Two flat links, one above and one below, make the jaws of a felling head close together. At the end of each link sits the bearing housing that I want from you, so 300 a year for 150 heads.

It turns about 107 degrees per stroke on a 30 mm pin, held on both sides by plates 26 mm apart. Measured from the inner plate, the one toward the other link, the 10 mm thick link lies from 1 to 11 mm. We cut the link's hole to suit your outside. Our bronze bushes are 30/34 mm and 25 mm long.

If one jaw is blocked, each link pulls with up to 46 kN. There is grit and rain, so the bearing must take grease from the link's free end, clear of the link itself.

The bearing should fill the gap between the plates, because its area is what carries the load. At 25 mm long it leaves 0.5 mm of play on each side, and 46 kN on 30 × 25 mm is 61 MPa. That is only the mean. The link pulls 7 mm off the bearing's middle, only 5.5 mm from its end. So the bush bears on just the 3 × 5.5 = 16.5 mm nearest the link, and the pressure at that end rises to about 2 × 46,000 / (30 × 16.5) = 186 MPa. Bronze bushes take about 120 MPa at most, even at rest. Before this is made, yours must change to hardened steel bushes of the same size, kept greased; the ring itself stays as drawn.

The part is a ring turned from S355 tube and welded into the link. With 48 mm outside and a 34 mm bush seat the wall is 7 mm. The two walls beside the pin carry 46,000 / (2 × 7 × 25) = 131 MPa, without counting the link plate round them.

The link lies near one end, so the grease hole cannot be at mid-length. I put it 18 mm from that end, with its centre 7.5 mm from the link's face. It is tapped M6 for a nipple. The bush covers it, so the bush needs a 4 mm hole in line with it.

The seat is bored after welding, so heat cannot spoil the press fit. Both ends are chamfered 0.5 mm.

CAD program (CadQuery, mm):

```python
"""Link eye. z = 0 is its end near the link, 0.5 mm from the inner plate; x points to the link's free end."""

import cadquery as cq

BUSH_WALL = 2
EDGE = 0.5
BOSS_D = 48
JAW_PIN = 30
LINK_EYE_L = 25
LINK_EYE_NIPPLE = 18


def ring(od, bore, length):
    return cq.Workplane("XY").circle(od / 2).circle(bore / 2).extrude(length)


def sleeve(od, bore, length):
    return ring(od, bore, length).edges("%CIRCLE").chamfer(EDGE)


BUSH_SEAT = JAW_PIN + 2 * BUSH_WALL
length = LINK_EYE_L
od = BOSS_D
seat = BUSH_SEAT
nipple = LINK_EYE_NIPPLE

nipple_hole = cq.Workplane("YZ", origin=(0, 0, nipple)).circle(6 / 2).extrude(od)

result = sleeve(od, seat, length).cut(nipple_hole)
```
